- Sloping control panel of a bench chiller, with display, keys, mains switch and water filler.
- Datum: the front frame's shoulder, at mid width. v runs up its 30° slope (202 long), h stands square out of it; mm.
- Frame holes for M3: x ±76, v 76 and 190. Openings: 112 x 100 at v 133 for display and keys, 40 x 40 round the switch, 55 across round the filler neck.
- Front panel below: 170 wide, top edge 26.4 under the shoulder, bowed from 17 proud at its edges to 24 in the middle.
- Display at v 148: metal frame 71.3 x 24.3, 7 high on its board; board holes x ±37.5, v 132.5 and 163.5.
- Five 13 x 8 keys, pitch 18.5, v 104; board holes x ±28, v 93.5 and 117.5.
- Snap-in switch for 2.5 panels: 32 x 34 hole at x -53, v 33.
- Filler neck 52, hand-turned cap 60 across: x 36, v 34. A rubber ring, 66 across and 2 thick, is stretched over the neck and stuck to the console. Spills must run forward.
- Mains nearby. 1,500 a year.

Wells, screw posts and a bowed front in one piece call for a moulding, and 1,500 a year can carry one mould of this size. ABS V0 is chosen because the mains switch sits in it and the plastic must not feed a fire. Walls are 2.5, which the switch's snaps also need, with 1° of draft.

The top stands 10 above the frame. At the shoulder it turns down and continues the front panel's bow, leaving a gap of 0.4.

The cap sits in a well 78 wide, which leaves about 9 round it for fingers. The well's floor is at h 5 and runs out at the front, so spilt water leaves that way and not toward the keys. The neck's hole is 55, and the rubber ring must close the gap round the neck, or spills would drip into the case beside the mains.

Eight posts reach down through the frame's opening to h -4.1 and carry both boards. The display's 7 high frame then ends at h 2.9, close under the shallow pocket for a clear film. Four bosses take screws from behind, so none show. Posts and bosses are cored for thread-forming screws.

The model, in CadQuery:

```python
"""Console."""

import math
import cadquery as cq

WIDTH = 210
SHOULDER = 288
SLOPE = 30
SLOPE_L = 202
SIN, COS = (f(math.radians(SLOPE)) for f in (math.sin, math.cos))
WALL, DRAFT, FRONT_W, EDGE_PROUD, MID_PROUD = 2.5, 1, 170, 17, 24
FRONT_TOP = 262
CONSOLE_H, RECESS_FLOOR, PANEL_FLOOR, CAP_FLOOR = 10, 6, 4, 5
PANEL_V, RECESS, PANEL, FILM = 135, (136, 90), (97, 86), 0.25
CONSOLE_BOSSES = [(x, v) for x in (-76, 76) for v in (76, 190)]
LCD_V = 148
LCD_FRAME = (71.3, 24.3)
POST_END = -4.1
LCD_POSTS = [(x, LCD_V + v) for x in (-37.5, 37.5) for v in (-15.5, 15.5)]
KEY_V = 104
KEY = (13, 8)
KEY_PITCH = 18.5
KEYS = 5
KEY_POSTS = [(x, KEY_V + v) for x in (-28, 28) for v in (-10.5, 13.5)]
KEYPAD_H = PANEL_FLOOR - WALL - POST_END
PANE = (84, 37)
SWITCH, SWITCH_CUT = (-53, 33), (32, 34)
FILLER = (36, 34)
NECK_D = 52


def pilots(places, d, depth, z=0):
    """Drafted holes for thread-forming screws that come from below."""
    return (
        cq.Workplane("XY", origin=(0, 0, z))
        .pushPoints(places)
        .circle(d / 2)
        .extrude(depth, taper=math.degrees(math.atan(1 / 100)))
    )


def rounded(width, length, radius):
    return cq.Sketch().rect(width, length).vertices().fillet(radius)


def bowed_block(inset):
    """The bow of the front, seen from above, as a block square to the front's top."""
    rise = MID_PROUD - EDGE_PROUD
    radius = (FRONT_W ** 2 / 4 + rise ** 2) / (2 * rise)
    return (
        cq.Workplane(cq.Plane(origin=(0, 0, 0), xDir=(1, 0, 0), normal=(0, SIN, COS)))
        .workplane(offset=FRONT_TOP - SHOULDER)
        .center(0, radius - MID_PROUD)
        .circle(radius - inset)
        .extrude(200)
    )


def console_form(inset):
    """Outside (inset 0) or hollow of the console, with the frame's slope as z = 0."""
    form = (
        cq.Workplane("XY", origin=(0, SLOPE_L - inset - 260 / 2, -30))
        .rect(FRONT_W + 1 - 2 * inset, 260)
        .extrude(30 + CONSOLE_H - inset, taper=DRAFT)
        .intersect(bowed_block(inset))
        .faces(">Z")
        .edges()
        .fillet(3 - inset)
    )
    for (width, length), floor in ((RECESS, RECESS_FLOOR), (PANEL, PANEL_FLOOR)):
        form = form.cut(
            cq.Workplane("XY", origin=(0, PANEL_V, floor - inset))
            .placeSketch(rounded(width + 2 * inset, length + 2 * inset, 2 + inset))
            .extrude(CONSOLE_H, taper=-3)
        )
    return form.cut(
        cq.Workplane("XY", origin=(FILLER[0], FILLER[1] - 40, CAP_FLOOR - inset))
        .slot2D(80 + 78 + 2 * inset, 78 + 2 * inset, 90)  # spills run off to the front
        .extrude(CONSOLE_H, taper=-3)
    )


def behind_frame():
    """The room behind the front frame, in the console's coordinates."""
    return (
        cq.Workplane("YZ")
        .polyline([(0, 0), (-100 * SIN, -100 * COS), (300, -100 * COS), (300, 0)])
        .close()
        .extrude(WIDTH, both=True)
    )


console = console_form(0).cut(console_form(WALL)).cut(behind_frame())

bosses = (
    cq.Workplane("XY")
    .pushPoints(CONSOLE_BOSSES)
    .circle(2.9)
    .extrude(CONSOLE_H - WALL, taper=-DRAFT)
)
console = console.union(bosses).cut(pilots(CONSOLE_BOSSES, 2.35, CONSOLE_H - WALL))

posts = (
    cq.Workplane("XY", origin=(0, 0, POST_END))
    .pushPoints(LCD_POSTS + KEY_POSTS)
    .circle(2.3)
    .extrude(KEYPAD_H, taper=-DRAFT)
)
console = console.union(posts).cut(pilots(LCD_POSTS + KEY_POSTS, 1.75, KEYPAD_H, POST_END))

openings = (
    cq.Workplane("XY", origin=(0, 0, 1))
    .moveTo(0, LCD_V)
    .rect(LCD_FRAME[0] + 0.6, LCD_FRAME[1] + 0.6)
    .moveTo(*SWITCH)
    .rect(*SWITCH_CUT)
    .moveTo(*FILLER)
    .circle(NECK_D / 2 + 1.5)
    .extrude(CONSOLE_H)
)
key_row = (
    cq.Sketch()
    .rarray(KEY_PITCH, 1, KEYS, 1)
    .rect(KEY[0] + 0.6, KEY[1] + 0.6)
    .reset()
    .vertices()
    .fillet(2)
)
keys = cq.Workplane("XY", origin=(0, KEY_V, 1)).placeSketch(key_row).extrude(CONSOLE_H)
pane = (
    cq.Workplane("XY", origin=(0, LCD_V, PANEL_FLOOR - FILM))
    .placeSketch(rounded(PANE[0] + 0.6, PANE[1] + 0.6, 2))
    .extrude(CONSOLE_H)
)

result = console.cut(openings).cut(keys).cut(pane)
```
